Design the block that carries the two rubber end stops for a robot's elbow. It sits on the lower arm; lugs on the swinging housing hit the rubbers at either end of travel.

Take the elbow axis as datum, with heights from the arm's milled seat. The seat has two M10 threads, 18 deep, 114 mm below the axis, 6 behind and 17 ahead of it. The front rubber's back is centred 41.5 ahead and 106 below, facing forward and 12° upward. The rear one is centred 30 behind and 112 below, facing straight back. Both are centred 24 above the seat. Each rubber is 26 wide, and its back runs from 17 above its centre to 38 below. Its foot has two screw holes for M4, 12 apart, 31 below centre.

The drive can push with 8.9 kN on either rubber. Keep outside 86 mm from the axis and under 40 mm height, where a boss on the housing sweeps past. The seat ends 132 below the axis; beyond it the arm's skin rises, to 12 mm at 150 below the axis. We make 300 a year.

Both rubbers push sideways with up to 8.9 kN on a small seat, so this is a solid block of C45, milled from flat bar and painted.

It is 37 mm high. The first 13 mm stand on the seat. Above that, the block reaches further down as a 24 mm thick ledge that backs the rubbers' feet and passes 1 mm over the arm's rising skin. The front face leans 12° and the rear face is upright, so each rubber lies flat on its back. M4 threads 10 mm deep hold the feet.

Two M10 screws go through 11 mm holes, with their heads sunk 11 mm so that nothing stands above the block. If the joint slips, the screws take 8,900 N over 2 × 58 mm², or 77 MPa in shear. The nearest corner stays about 95 mm from the elbow axis, clear of the hub. Impact above the drive's own force is still to be tested.

CAD program (build123d, mm):

```python
"""Elbow stop.

The origin lies on the shoulder axis: x points ahead and z up the arm, with the elbow axis at z = 700.
Heights above the seat run along y, from the seat at y = -143.
"""

import math
from collections import namedtuple
from build123d import *

Holes = namedtuple("Holes", "name kind axis mouth end d spots fine", defaults=[0])


def polar(radius, angle, centre=(0, 0)):
    return (centre[0] + radius * math.cos(math.radians(angle)), centre[1] + radius * math.sin(math.radians(angle)))


def pitch_of(hole):
    return hole.fine or PITCH[hole.d]


ORIGIN = (0, 0)
LEAD = 0.5
PITCH = {3: 0.5, 4: 0.7, 5: 0.8, 6: 1, 8: 1.25, 10: 1.5, 16: 2}
CLEAR = {3: 3.4, 4: 4.5, 5: 5.5, 6: 6.6, 8: 9, 10: 11}
STOP_Z, STOP_SEAT, STOP_TOP, STOP_REAR, STOP_FRONT, STOP_LEAN = 586, -143, -106, -30, (41.5, 594), 12
ELBOW_BUFFER_WIDTH = 26
BUFFER_SCREWS = [(31, side * 6) for side in (-1, 1)]
STOP_TIP, STOP_LEDGE = polar(17, STOP_LEAN + 90, STOP_FRONT), STOP_TOP - 24  # the ledge carries the buffers' feet, clear of the arm
STOP_PLAN, LEDGE_PLAN = ([(STOP_REAR, heel), polar(toe, STOP_LEAN - 90, STOP_FRONT), STOP_TIP, (32, STOP_TIP[1]), (22, STOP_Z + 19, 12), (STOP_REAR, STOP_Z + 19)] for heel, toe in ((570, 25), (550, 38)))
STOP_SCREWS, STOP_SCREW_SEAT = [(x, STOP_Z) for x in (-6, 17)], STOP_TOP - 11
STOP_HOLES = [Holes("screw heads", "flat", "Y", STOP_TOP, STOP_SCREW_SEAT, 18, STOP_SCREWS), Holes("screws", "drill", "Y", STOP_SCREW_SEAT, STOP_SEAT, CLEAR[10], STOP_SCREWS)]
STOP_FACES = [Pos(x, STOP_TOP - ELBOW_BUFFER_WIDTH / 2, z) * Rot(0, 0, turn) * Rot(0, 90 - lean, 0) for (x, z), turn, lean in ((STOP_FRONT, 0, STOP_LEAN), ((STOP_REAR, STOP_Z + 2), 180, 0))]
BUFFER_HOLES = Holes("buffer screws", "tap", "Z", 0, -10, 4, BUFFER_SCREWS)
ADD, CUT = Mode.ADD, Mode.SUBTRACT
WAYS = {"X": Vector(1, 0, 0), "Y": Vector(0, 1, 0), "Z": Vector(0, 0, 1)}


def point(axis, level, spot=ORIGIN):
    u, v = spot[:2]
    return Vector({"X": (level, u, v), "Y": (u, level, v), "Z": (u, v, level)}[axis])


def seat(axis, level=0, spot=ORIGIN, way=1, turn=0):
    """A place whose z runs along the axis, or against it."""
    return Plane(point(axis, level, spot), x_dir=point(axis, 0, (1, 0)), z_dir=WAYS[axis] * way).location * Rot(0, 0, turn)


def outline(corners, r=0):
    """A polygon whose corners are rounded by r, or by their own third number, as far as its sides allow."""
    points = [Vector(c[:2]) for c in corners]
    sides = [b - a for a, b in zip(points, points[1:] + points[:1])]
    turns = [math.radians(sides[k - 1].get_angle(side)) for k, side in enumerate(sides)]
    backs = [(c[2] if len(c) > 2 else r) * math.tan(turn / 2) for c, turn in zip(corners, turns)]
    room = [0.96 * side.length / max(a + b, 1e-9) for side, a, b in zip(sides, backs, backs[1:] + backs[:1])]
    bends = []
    for k, p in enumerate(points):
        back, before, after = backs[k] * min(1, room[k - 1], room[k]), sides[k - 1].normalized(), sides[k].normalized()
        bends.append([p - before * back, p + (after - before).normalized() * back * math.tan(turns[k] / 4), p + after * back] if back else [p])
    edges = []
    for bend, following in zip(bends, bends[1:] + bends[:1]):
        edges += [Edge.make_three_point_arc(*bend)] if len(bend) > 1 else []
        edges.append(Edge.make_line(bend[-1], following[0]))
    return Face(Wire(edges))


def plane_across(axis, level):
    return seat(axis, level, way=-1 if axis == "Y" else 1)


def section(axis, level, corners, r=0):
    return plane_across(axis, level) * outline(corners, r)


def prism(axis, start, end, corners, r=0, mode=ADD):
    return extrude(section(axis, start, corners, r), end - start, dir=WAYS[axis], mode=mode)


def turned(axis, profile, spots=(ORIGIN,), mode=ADD):
    """Revolves a closed profile of (diameter, level) about each spot."""
    ring = revolve(Plane.XZ * outline([(p[0] / 2, *p[1:]) for p in profile]), Axis.Z, mode=Mode.PRIVATE).solid()
    rings = [seat(axis, 0, spot, turn=37) * ring for spot in spots]
    return rings[0] if mode == Mode.PRIVATE else add(rings, mode=mode)


def slot_face(a, b, width):
    with BuildSketch(mode=Mode.PRIVATE) as sketch:
        SlotCenterPoint((Vector(a) + Vector(b)) / 2, b, width)
    return sketch.face()


def drill(holes):
    for hole in holes:
        way, d, mouth, end = math.copysign(1, hole.end - hole.mouth), hole.d, hole.mouth, hole.end
        if hole.kind == "slot":
            add(extrude(plane_across(hole.axis, mouth) * slot_face(*hole.spots, d), end - mouth, dir=WAYS[hole.axis], mode=Mode.PRIVATE), mode=CUT)
            continue
        wall = [(d + 2 * LEAD, mouth), (d, mouth + way * LEAD)] if hole.kind == "bore" else [(d, mouth)]
        floor = [(0, end)]
        if hole.kind == "tap":
            core, below = d - pitch_of(hole), end + way * 2 * pitch_of(hole)
            floor = [(core, end), (core, below), (0, below + way * 0.3 * core)]
        turned(hole.axis, [(0, mouth), *wall, (d, end), *floor], hole.spots, CUT)


with BuildPart() as part:
    prism("Y", STOP_SEAT, STOP_LEDGE, STOP_PLAN, 2)
    prism("Y", STOP_LEDGE, STOP_TOP, LEDGE_PLAN, 2)
    drill(STOP_HOLES)
    with Locations(STOP_FACES):
        drill([BUFFER_HOLES])

result = part.part
```
